At the nose of a robot arm, a toothed idler turns back a 9 mm belt. This piece carries the idler's axle and lets the belt be tightened and then held.

Datum: the idler's nominal axis on the arm's flat top; x points away from the nose.
- Belt tension: 195 N a strand, centred 12 mm above the arm.
- The idler turns on an M5 screw put in from above. Its lower flange, 23 mm across, runs 6.5 mm above the arm.
- The arm has M3 threads at x 20 and 32, y 3.
- The nose plate's inner face is at x -25. An M3 screw comes through it at y 0, 3 mm above the arm, and reaches x -13.5.
- The belt's strands run 18 mm apart.
- A guide block passes at y -21, and the arm's edge is at y 23.5.
- Adjustment: at least 2 mm either way.

60 a year.

The two strands pull the axle with 390 N, and that force should go straight into a screw, not rest on friction alone. So the piece is a flat slide: the nose screw draws it along, and two M3 screws through slots clamp it.

The idler's flange leaves 6.5 mm of height. I take a 6 mm plate, 59 x 22 mm, which clears the flange by 0.5 mm and puts 1.5 mm of metal above and below the M3 thread in its end. That thread engages over 6.5 mm, and 390 N on an M3 stress area of 5 mm² is 78 MPa.

The slots allow 2.5 mm either way. The end of the plate stands 5 mm from the nose plate, so it can't touch at full tension. Both clamp screws lie between the belt's strands, where a key reaches them from above.

The plate is milled from 6061. The end thread is drilled in a jig, square to the edge.

CAD program (build123d, mm):

```python
"""Y tensioner."""

import math
from typing import NamedTuple
from build123d import *

DOWN = (0, 0, -1)
REAR = (1, 0, 0)
CUT = Mode.SUBTRACT
PITCH = {3: 0.5, 4: 0.7, 5: 0.8, 6: 1.0, 8: 1.25, 12: 1.75}
CLEAR = {3: 3.4, 4: 4.5, 5: 5.5, 6: 6.6, 8: 9}


class Screws(NamedTuple):
    """A pattern of like screws: where their heads bear, the way they point, and the thickness that they clamp."""

    kind: str
    d: int
    length: int
    grip: float
    way: tuple
    seats: list

    def mirrored(self, side=-1, about=0):
        if side > 0:
            return self
        return self._replace(way=(self.way[0], -self.way[1], self.way[2]), seats=[(x, 2 * about - y, z) for x, y, z in self.seats])

    def moved(self, dx=0, dy=0, dz=0):
        return self._replace(seats=[(x + dx, y + dy, z + dz) for x, y, z in self.seats])

    def planes(self):
        return [Plane(seat, z_dir=self.way) for seat in self.seats]


def pm(size, middle=0):
    return (middle - size, middle + size)


def grid(xs, ys, zs):
    xs, ys, zs = (v if isinstance(v, (list, tuple)) else [v] for v in (xs, ys, zs))
    return [(x, y, z) for x in xs for y in ys for z in zs]


MOUNT_T = 6
SPINE_L = 556
NOSE_T = 8
NOSE_X = -SPINE_L - NOSE_T
Y_BELT_Y = 30
Y_TENSION_SCREWS = Screws("Button", 3, 12, MOUNT_T, DOWN, grid((20, 32), 3, MOUNT_T))
Y_AXLE = Screws("Button", 5, 20, 14.5, DOWN, [(0, 0, MOUNT_T + 14.5)])
Y_JACK_SINK = 3.5
Y_JACK = Screws("Cap", 3, 16, NOSE_T - Y_JACK_SINK, REAR, [(NOSE_X + Y_JACK_SINK, Y_BELT_Y, MOUNT_T / 2)])  # under the nose cap; it draws the belt to 195 N a strand


def outline(points):
    """A face through corners (u, v) or (u, v, radius)."""
    if sum(a[0] * b[1] - b[0] * a[1] for a, b in zip(points, points[1:] + points[:1])) < 0:
        points = points[::-1]
    spots, ends, edges = [Vector(p[0], p[1]) for p in points], [], []
    for i, (corner, spot) in enumerate(zip(points, spots)):
        radius = corner[2] if len(corner) > 2 else 0
        back, on = (spots[i - 1] - spot).normalized(), (spots[(i + 1) % len(spots)] - spot).normalized()
        half = math.radians(back.get_angle(on)) / 2
        reach = radius / math.tan(half)
        ends.append((spot + back * reach, spot + on * reach))
        if radius:
            edges.append(Edge.make_three_point_arc(ends[-1][0], spot + (back + on).normalized() * (radius / math.sin(half) - radius), ends[-1][1]))
    edges += [Edge.make_line(a[1], b[0]) for a, b in zip(ends, ends[1:] + ends[:1]) if (a[1] - b[0]).length > 1e-6]
    face = Face(Wire(edges))
    return face if face.normal_at().Z > 0 else -face


def oblong(u, v, radius=0):
    return outline([(u[0], v[0], radius), (u[1], v[0], radius), (u[1], v[1], radius), (u[0], v[1], radius)])


def spun(points):
    """A solid of revolution about z through (radius, z)."""
    return Solid.revolve(Plane.XZ * outline(points), 360, Axis.Z)


def bore(planes, points):
    tool = spun(points)
    add([plane.location * tool for plane in planes], mode=CUT)


def threaded(planes, d, depth, start=0, through=False):
    """Tapped holes, drawn at the major diameter; a blind one is drilled three pitches deeper."""
    r, core, drilled = d / 2, (d - PITCH[d]) / 2, depth + 3 * PITCH[d]
    floor = [(0, depth)] if through else [(core, depth), (core, drilled), (0, drilled + 0.6 * core)]
    bore(planes, [(0, start), (r, start), (r, depth)] + floor)


def tapped(*patterns, through=0):
    """The tapped holes of a pattern; through: the wall that they pass right through."""
    for s in patterns:
        threaded(s.planes(), s.d, s.grip + through if through else s.length + 2 * PITCH[s.d], s.grip, bool(through))


size = ((-20, 39), pm(11))
t = MOUNT_T
screws = Y_TENSION_SCREWS
slot = CLEAR[Y_TENSION_SCREWS.d]
along = 0
axle = Y_AXLE
jack = (-20, 0)
jack_d = Y_JACK.d

with BuildPart() as plate:
    with BuildSketch():
        add(oblong(*size, 3))
        with Locations([seat[:2] for seat in screws.seats]):
            SlotCenterToCenter(5, slot, rotation=along, mode=CUT)
    extrude(amount=t)
    tapped(axle, through=t)
    threaded([Plane((*jack, t / 2), z_dir=-Vector(jack))], jack_d, 3.5 * jack_d)

result = plate.part
```
